- Job: back the seam where a drone's removable front hatch meets its fixed back, hold the hatch's rear edge down, and stiffen the hull over the fuel tank.
- Datum: seam plane y = 0 (aft positive), centre line, heights above ground.
- Skins, inside: half width about 217 mm at height 575, crown at 658.
- The tank is already in place: half width 168, top at 553. Full and swollen, it grows by up to 4 mm a side. The frame comes down over it.
- An equipment shelf butts against its front at heights 572 to 578.
- Cables pass at heights 588 to 609, out to x ±126. A thin wall is later bonded on the front round them.
- The hatch has two 6 mm pegs at x ±60, height 645 at y = -6. They point aft and 18° down and reach in 8 mm.
- Hatch suction: about 90 N on both pegs.
- 40 needed yearly; petrol vapour possible.

Both skins need a landing at the seam, so I make the frame 12 mm thick and centre it there, 6 mm for each. Laser-cut plywood is light, bonds well, and is thick enough for blind peg holes. Varnish keeps out damp and petrol.

The frame can't close under the tank, so it ends in two feet at height 500. It clears the tank by 6 mm at the sides and on top: its lower opening is 348 mm wide, with its top at height 559. A full, swollen tank takes 4 mm of that and leaves 2 mm. With a clearance of only 3 mm it would press 1 mm into the plywood and could chafe until it leaks. A 13 mm bar crosses above the tank and ties the sides together. Over the bar, a half-ellipse 370 mm wide and 62 high lets the cables through and leaves about 23 mm of wood under the crown.

The peg holes are drilled in a jig, 6.5 mm wide and tilted 18° so that the hatch draws out along them. They stop about 3 mm short of the rear face.

CAD program (FreeCAD, mm):

```python
"""Hoop. Here y counts from the drone's nose: the seam plane, y = 0 in the brief, lies at y = 1140."""

import math
import FreeCAD as App
import Part
from FreeCAD import Vector

HULL_WALL = 2.5
DECK_WALL = 2.0
BOND = 0.05  # a bond line
FIT = 0.12  # between a skin and the frame or rib bonded into it
RIM_PAST, SKIRT = 1.2, 14  # the room under a skin runs on past its rim, then down in a skirt
WING_Z, NOSE_Z = 575, 410  # the chine rises from the nose to the wing's chord plane
DECK_END = 1140
HULL_END = 1770
COWL_END = 2010
FUSELAGE = [(0, 14, 403, 418), (6, 32, 396, 426), (22, 60, 385, 439), (55, 96, 369, 460), (110, 134, 351, 493), (200, 171, 328, 547),
            (320, 198, 300, 618), (450, 213, 274, 687), (600, 219, 250, 728), (750, 220, 241, 732), (900, 220, 243, 711), (DECK_END, 220, 253, 660),
            (1340, 220, 260, 642), (1600, 213, 268, 628), (HULL_END, 191, 282, 611), (1850, 178, 292, 598), (1930, 164, 311, 578), (COWL_END, 147, 340, 550)]
HULL_FULL, DECK_FULL, HULL_LEAN, DECK_LEAN = 2.9, 2.3, 0.07, 0.2  # 2 is an ellipse; how the sides lean in
HATCH_SLOPE = 18
TONGUE_PEG = (6, 8)
TONGUE_PEG_AT = (60, 645)
FRAMES = {"hoop": (1134, 12)}
PLY = 6
SHELF_Z = 578
TANK_R = 22
TANK_CORE = [(82, 334), (146, 446), (146, 531)]  # half the section, inside its corner radii
TANK_TOP = TANK_CORE[-1][1] + TANK_R
UP = Vector(0, 0, 1)
DOWN = Vector(0, 0, -1)
AFT = Vector(0, 1, 0)
HATCH_WAY = Vector(0, -math.cos(math.radians(HATCH_SLOPE)), math.sin(math.radians(HATCH_SLOPE)))


def eased(rows, count):
    """Rows at even steps, on curves that pass through the given ones and never overshoot them."""
    steps = [math.dist(a, b) for a, b in zip(rows, rows[1:])]
    rates = [[(v - u) / h for u, v in zip(a, b)] for a, b, h in zip(rows, rows[1:], steps)]
    slopes = [rates[0], *([2 * p * q / (p + q) if p * q > 0 else 0 for p, q in zip(a, b)] for a, b in zip(rates, rates[1:])), rates[-1]]
    out = []
    for i in range(count):
        s, k = i * sum(steps) / (count - 1), 0
        while k < len(steps) - 1 and s > steps[k]:
            s, k = s - steps[k], k + 1
        t, h = s / steps[k], steps[k]
        out.append([(1 + 2 * t) * (1 - t) ** 2 * a + t * (1 - t) ** 2 * h * p + t * t * (3 - 2 * t) * b + t * t * (t - 1) * h * q
                    for a, b, p, q in zip(rows[k], rows[k + 1], slopes[k], slopes[k + 1])])
    return out


FINE_FUSELAGE = eased(FUSELAGE, 500)


def count_to(values, limit):
    """How many of the rising values lie at or below the limit."""
    return sum(v <= limit for v in values)


def row_at(fine, y):
    k = min(max(count_to([row[0] for row in fine], y), 1), len(fine) - 1)
    return [u + (v - u) * (y - fine[k - 1][0]) / (fine[k][0] - fine[k - 1][0]) for u, v in zip(fine[k - 1], fine[k])]


def spread(fine, count):
    """Points at even steps along a run of close points."""
    run = [0]
    for a, b in zip(fine, fine[1:]):
        run.append(run[-1] + math.dist(a, b))
    out = []
    for k in range(count):
        s = run[-1] * k / count
        i = count_to(run, s) - 1
        out.append([u + (v - u) * (s - run[i]) / (run[i + 1] - run[i]) for u, v in zip(fine[i], fine[i + 1])])
    return out + [fine[-1]]


def stations(fine, start, end, count):
    """Values of y between two stations, closer where the shape changes fast."""
    return [row[0] for row in spread([row_at(fine, start), *(r for r in fine if start + 1 < r[0] < end - 1), row_at(fine, end)], count)]


def quarter(half, high, full, lean, start=0.0):
    """Close points (across, up) from a section's widest line, or a share of its height, to its crown."""
    first = math.asin(start ** (full / 2))
    turns = [first + k * (math.pi / 2 - first) / 120 for k in range(120)]
    rise = [math.sin(t) ** (2 / full) for t in turns]
    return [((half - min(lean * abs(high), half / 2) * r) * math.cos(t) ** (2 / full), high * r) for t, r in zip(turns, rise)] + [(0, high)]


def arch(y, mid, side):
    """A section across y, from its left rim to its right."""
    return [Vector(u, y, mid + v) for u, v in spread(side + [(-u, v) for u, v in side[-2::-1]], 18)]


def chine_z(y):
    return NOSE_Z + (WING_Z - NOSE_Z) * y / DECK_END


def hull_section(y, top=None):
    _, half, belly, _ = row_at(FINE_FUSELAGE, y)
    mid = chine_z(y)
    return arch(y, mid, quarter(half, belly - mid, HULL_FULL, HULL_LEAN, max(mid - (top or mid), 0) / (mid - belly)))


def hull_half(y, z):
    return hull_section(y, z)[0].x


def deck_section(y, mid=None):
    """The hump above the chine; from mid, the back above that height."""
    mid = mid or chine_z(y)
    return arch(y, mid, quarter(hull_half(y, mid), row_at(FINE_FUSELAGE, y)[3] - mid, DECK_FULL, DECK_LEAN))


def back_section(y):
    return deck_section(y, WING_Z)


def curve(points):
    spline = Part.BSplineCurve()
    spline.interpolate(Points=points, Parameters=[float(k) for k in range(len(points))])
    return spline.toShape()


def inward(grid, wall):
    """The grid of a skin's inner face."""
    def ahead(line, k):
        if k == 0:
            return line[1] * 4 - line[0] * 3 - line[2]
        if k == len(line) - 1:
            return line[k] * 3 - line[k - 1] * 4 + line[k - 2]
        return line[k + 1] - line[k - 1]

    columns = list(zip(*grid))
    normals = [[ahead(row, j).cross(ahead(columns[j], i)).normalize() for j in range(len(row))] for i, row in enumerate(grid)]
    row, j = grid[len(grid) // 2], len(grid[0]) // 2
    sign = wall * math.copysign(1, normals[len(grid) // 2][j].dot((row[0] + row[-1]) * 0.5 - row[j]))
    return [[p + n * sign for p, n in zip(*pair)] for pair in zip(grid, normals)]


def inner_section(section, y, inset):
    """A section's points, moved in to lie so far under the skin."""
    before, row, after = inward([section(y + step) for step in (-4, 0, 4)], inset)
    return [p + (b - a) * ((y - p.y) / (b.y - a.y)) for a, p, b in zip(before, row, after)]


def clear_of(section, y, thickness, inset):
    """Points, on the plane at y, of a frame that clears the skin at both its faces."""
    front, rear = (inner_section(section, at, inset) for at in (y, y + thickness))
    middle = (front[0] + front[-1]) * 0.5
    nearest = [min(((p.x, p.z) for p in pair), key=lambda p: math.dist(p, (middle.x, middle.z))) for pair in zip(front, rear)]
    return [Vector(x, y, z) for x, z in nearest]


def lofted(grid, pull, wall, open_ends=(1, 1)):
    """The room under the skin of a grid of sections. It runs on past its rim, against pull, and past its open ends."""
    rows = inward(grid, wall)
    for end, near, more in ((0, 1, -open_ends[0]), (-1, -2, open_ends[1])):
        if more:
            level = grid[end][0].y + 10 * more
            rows[end] = [p + (q - p) * ((level - p.y) / (q.y - p.y)) for p, q in zip(rows[end], rows[near])]
        else:
            level = sum(p.y for p in rows[end]) / len(rows[end])
            rows[end] = [Vector(p.x, level, p.z) for p in rows[end]]
    wires = []
    for row in rows:
        for end, near, far in ((0, 1, 2), (-1, -2, -3)):
            row[end] = row[end] + (row[end] * 3 - row[near] * 4 + row[far]).normalize() * RIM_PAST
        out = pull.cross(AFT)
        out = out * math.copysign(0.1, out.dot(row[-1] - row[0]))
        hem = [row[-1], row[-1] + (out - pull) * SKIRT, row[0] - (out + pull) * SKIRT, row[0]]
        wires.append(Part.Wire([curve(row), *(Part.makeLine(a, b) for a, b in zip(hem, hem[1:]))]))
    return Part.makeLoft(wires, False, False, False, 8)


hull_room = lofted([hull_section(y) for y in stations(FINE_FUSELAGE, 0, HULL_END + 56, 40)], DOWN, HULL_WALL, (0, 1))
deck_room = lofted([deck_section(y) for y in stations(FINE_FUSELAGE, 0, DECK_END + 24, 36)], UP, DECK_WALL, (0, 1))
crown_room = lofted([back_section(y) for y in stations(FINE_FUSELAGE, DECK_END, HULL_END, 14)], UP, DECK_WALL)


def inside_skin(y, z, upper):
    """On the left, at that height: how far out the hull's inner face lies, or that of the deck or the back."""
    room = (deck_room if y <= DECK_END else crown_room) if upper else hull_room
    ray = Part.Line(Vector(5, y, z), Vector(6, y, z))
    return min(p.X for face in room.Faces for p in ray.intersectCS(face.Surface)[0] if p.X > 5)


def frame_face(name, top, upper, fit=FIT):
    """A frame's outline: in the hull up to top, and on under the upper skin."""
    y, thickness = FRAMES[name]
    lower = clear_of(lambda at: hull_section(at, top), y, thickness, HULL_WALL + FIT)
    over = curve(clear_of(upper, y, thickness, DECK_WALL + fit))
    first, last = (over.getParameterByLength(over.Length * share) for share in (0.02, 0.98))
    spline = over.Curve
    return Part.Face(Part.Wire([spline.toShape(first, last), Part.makeLine(spline.value(last), lower[-1]),
                                curve(lower[::-1]), Part.makeLine(lower[0], spline.value(first))]))


def chine_band(name, low, top):
    """A frame between two heights about the chine, close to the skins all the way."""
    faces = (FRAMES[name][0], sum(FRAMES[name]))
    rims = [min(chine_z(y), WING_Z) for y in faces]
    heights = [low, rims[0] - 0.5, rims[1] + 0.3, *(rims[1] + 1 + (top - rims[1] - 1) * k / 3 for k in range(4))]
    side = [(min(inside_skin(y, z, z > rims[1] + 0.5) for y in faces) - 1.3 * FIT, z) for z in heights]
    points = [Vector(x, faces[0], z) for x, z in side + [(-x, z) for x, z in side[::-1]]]
    return Part.Face(Part.makePolygon(points + points[:1]))


HOOP_OPENING, HOOP_FOOT = (185, 62), 500
HOOP_CLEAR = 6  # round the tank, which takes 4 of it when full and swollen


def make_hoop():
    """Backs the seam between hatch and back, and carries the shelf."""
    y, thickness = FRAMES["hoop"]
    through = AFT * thickness
    frame = frame_face("hoop", WING_Z - 5, lambda at: deck_section(at, min(chine_z(at), WING_Z)), FIT + 2 * BOND).extrude(through)
    band = chine_band("hoop", WING_Z - 8, WING_Z + 10).extrude(through)
    hoop = frame.fuse(band).removeSplitter()

    half = TANK_CORE[-1][0] + TANK_R + HOOP_CLEAR
    tank = Part.makeBox(2 * half, thickness, 400, Vector(-half, y, TANK_TOP + HOOP_CLEAR - 400))
    below = Part.makeBox(600, thickness, 400, Vector(-300, y, HOOP_FOOT - 400))

    wide, high = HOOP_OPENING
    sill = SHELF_Z - PLY - BOND
    ellipse = Part.Ellipse(Vector(wide, y, sill), Vector(0, y, sill + high), Vector(0, y, sill))
    opening = Part.Face(Part.Wire([ellipse.toShape(0, math.pi), Part.makeLine(Vector(-wide, y, sill), Vector(wide, y, sill))])).extrude(through)

    return hoop.cut(tank).cut(below).cut(opening).removeSplitter()


def tongue_pegs():
    """From the hoop's front face, into its blind holes."""
    x, z = TONGUE_PEG_AT
    return [Part.makeCylinder((TONGUE_PEG[0] + 0.5) / 2, TONGUE_PEG[1] + 2.5, Vector(side * x, FRAMES["hoop"][0], z) + HATCH_WAY * 2, HATCH_WAY * -1)
            for side in (1, -1)]


def make_drilled_hoop():
    hoop = make_hoop()
    for peg in tongue_pegs():
        hoop = hoop.cut(peg)
    return hoop


result = make_drilled_hoop()
Part.show(result)
```
